- Pressure shell over the computers of an underwater vehicle. Datum: its aft end face; x forward, angles from the top.
- Neighbours of 200 mm outside diameter meet it: the tail cone at x = 0 and the next tube at x = 430. The cone, and at the front a joint ring that lies inside both tubes, each enter 35 mm with a 190 mm f7 spigot, 191.8 mm at the root for 12.8 mm. Two O-rings lie 16 to 30 mm from each seam.
- Eight M5 countersunk screws per end, 8 mm from the seam, at 22.5 degrees and every 45. The one at 157.5 degrees has a serrated washer, which bonds the shell to the vehicle's zinc anodes through bare metal.
- A 4 mm locating pin stands 5 mm from each seam: below at the aft end, on top at the front.
- A socket sits on top at x = 160: M16 stem, 34 mm flange, O-ring under the flange.
- Chassis parts inside are up to 187 mm across.
- 3.0 MPa outside, sea water. Crews part the joints with levers.
- 20 a year.

The outside is 200 mm and the chassis needs 187 mm, so the wall can't pass 6.5 mm. I take drawn 6061-T6 tube with a 6 mm wall: its 188 mm bore leaves stock to turn both 190 mm seal bores true. Hoop stress is 3.0 x 100 / 6 = 50 MPa. Outside pressure can also buckle a thin tube: by the Windenburg-Trilling formula, with 430 mm between stiff ends and a mean diameter of 194 mm, a truly round one takes about 14 MPa, over four times the load.

Only the ends are turned. For the first 13 mm each mouth opens to 192 mm and then ramps down, so O-rings slide under the screw holes without being cut.

The socket needs a flat. Cutting 1.7 mm deep is just enough for a full 36 mm face on this radius, and leaves 4.3 mm of wall around a 16.5 mm clearance hole.

Short slots at the ends fit the locating pins and leave two positions: the right one, and end for end with the socket's hole underneath. So the crew checks that the socket is on top. Two notches per end, 22 mm wide, give the levers a hold away from the sealing surfaces. Hard anodising and paint keep the sea off, and where they get scratched the zinc anodes protect the tube. For that, the countersink under the serrated washer at each end stays bare.

The part in build123d (millimetres):

```python
"""Aft hull."""

from collections import namedtuple
from build123d import *

HULL_D = 200
HULL_R = HULL_D / 2
X_TAIL = 480
X_AFT_RING = 910
WALL = 6
FORE_WALL = 14
SEAL_BORE = 190
SPIGOT = 35
SCREW_ROW, JOINT_SCREWS = 8, 8  # on the wet side of the seals
MOUTH, MOUTH_STEP, MOUTH_RAMP = 13, 2, 2.2  # a wider mouth lets the seals pass under the screw holes
KEY_ROW = 5
KEY_SLOT = 4.5
PRY_W, PRY_DEPTH, PRY_CORNER = 22, 2.5, 2.2  # notches for two levers, above and below at each end of a tube
EDGE = 0.5
SUNK = 0.2  # countersunk heads lie this far under the skin
PORT_THREAD = 16
X_PORT = 640
PORT_SEAT = 98.3
SOCKET_D = 34
COARSE = {3: 0.5, 4: 0.7, 5: 0.8, 6: 1, 8: 1.25}  # ISO 261
CLEARANCE = {3: 3.4, 4: 4.5, 5: 5.5, 6: 6.6}  # ISO 273
BASE = (Align.CENTER, Align.CENTER, Align.MIN)


def radial(x, r, angle=0, lean=0):
    """On a hull at radius r, angle round from the top, z pointing out; lean tips it aft."""
    return Rot(angle, 0, 0) * Pos(x, 0, r) * Rot(0, -lean, 0)


def row(x, r, count=JOINT_SCREWS, lean=0):
    return [radial(x, r, (k + 0.5) * 360 / count, lean) for k in range(count)]


Via = namedtuple("Via", "along d")  # a point in the middle of an arc


def section(outline, axis):
    """Half section of a round piece from corners (along, diameter) or (along, diameter, chamfer)."""
    spots = [Vector(p[0], p[1] / 2) for p in outline]
    points = []
    for k, (corner, here) in enumerate(zip(outline, spots)):
        if len(corner) == 2:
            points.append((here, isinstance(corner, Via)))
            continue
        along, across = corner[2] if isinstance(corner[2], tuple) else (corner[2], corner[2])
        for other in (spots[k - 1], spots[(k + 1) % len(spots)]):
            way = (other - here).normalized()
            points.append((here + way * (along if abs(way.X) > abs(way.Y) else across), False))
    points.append(points[0])
    with BuildSketch(Plane.XY if axis == Axis.X else Plane.ZX) as half:
        with BuildLine():
            for k, ((a, skip), (b, via)) in enumerate(zip(points, points[1:])):
                if via:
                    ThreePointArc(a, b, points[k + 2][0])
                elif not skip:
                    Line(a, b)
        make_face()
    return half.sketch


def turn(outline, axis=Axis.X, mode=Mode.ADD):
    revolve(section(outline, axis), axis, mode=mode)


def mouth(seam, way, bore):
    """Corners of a seal bore, from the seam inward."""
    return [(seam, bore + MOUTH_STEP, EDGE), (seam + way * MOUTH, bore + MOUTH_STEP), (seam + way * (MOUTH + MOUTH_RAMP), bore)]


def cut_round(places, outline, mode=Mode.SUBTRACT):
    with BuildPart(mode=Mode.PRIVATE) as cutter:
        turn(outline, Axis.Z)
    with Locations(*places):
        add(cutter.part, mode=mode)


Holes = namedtuple("Holes", "places d depth thread sink reamed blind", defaults=(0, 0, False, False))


def cleared(places, screw, depth, sunk=None):
    """Clearance holes; sunk: countersunk for an ISO 10642 head that lies so far down."""
    return Holes(places, CLEARANCE[screw], depth, sink=0 if sunk is None else round(2.24 * screw + 2 * sunk, 2))


def drilled_depth(holes):
    return holes.depth + (1.5 * COARSE[holes.thread] + 0.1 if holes.thread and holes.blind else 0)


def drill(*sets):
    for h in sets:
        deep, entry = drilled_depth(h), h.thread or h.d
        outline = [(0.5, 0), (0.5, h.sink + 1), ((h.d - h.sink) / 2, h.d)] if h.sink else [(0.5, 0), (0.5, entry)]
        outline += [(-h.depth, entry), (-h.depth, h.d), (-deep, h.d)] if deep > h.depth else [(-deep, entry)]
        cut_round(h.places, outline + [(-deep - 0.3 * h.d * h.blind, 0)])


def spot_face(places, d):
    with Locations(*places):
        Cylinder(d / 2, 10, align=BASE, mode=Mode.SUBTRACT)


AFT_L = X_AFT_RING - X_TAIL


def tube_holes(length):
    return cleared(row(SCREW_ROW, HULL_R) + row(length - SCREW_ROW, HULL_R), 5, 6, SUNK)


MOUTH_R = (SEAL_BORE + MOUTH_STEP) / 2


def key_place(seam, way, r=MOUTH_R, along=KEY_ROW):
    """A tube is keyed below at its aft end, and above at its front."""
    return radial(seam + way * along, r, 180 * (way > 0))


def hull_tube(length, thick_from=None):
    bore, narrow, seat = HULL_D - 2 * WALL, HULL_D - 2 * FORE_WALL, SPIGOT + 0.5
    front = [(length - seat, narrow), (thick_from, narrow), (thick_from - 15, bore)] if thick_from else [(length - seat, bore)]
    turn([(0, HULL_D, EDGE), (length, HULL_D, EDGE), *mouth(length, -1, SEAL_BORE), (length - seat, SEAL_BORE), *front,
          (seat + MOUTH_RAMP, bore), (seat, SEAL_BORE), *reversed(mouth(0, 1, SEAL_BORE))])
    drill(tube_holes(length))
    with BuildSketch(*[radial(x, HULL_R, angle) for x in (0, length) for angle in (0, 180)]) as notches:
        RectangleRounded(2 * PRY_DEPTH, PRY_W, PRY_CORNER)
    with BuildSketch(key_place(0, 1, HULL_R, 0), key_place(length, -1, HULL_R, 0)) as slots:
        SlotCenterToCenter(2 * KEY_ROW + 1, KEY_SLOT)
    for cut in (notches, slots):
        extrude(cut.sketch, amount=-WALL, mode=Mode.SUBTRACT)


SERVICE_SEAT = radial(X_PORT - X_TAIL, PORT_SEAT)
SERVICE_HOLE = Holes([SERVICE_SEAT], PORT_THREAD + 0.5, WALL)

with BuildPart() as tube:
    hull_tube(AFT_L)
    spot_face([SERVICE_SEAT], SOCKET_D + 2)
    drill(SERVICE_HOLE)

result = tube.part
```
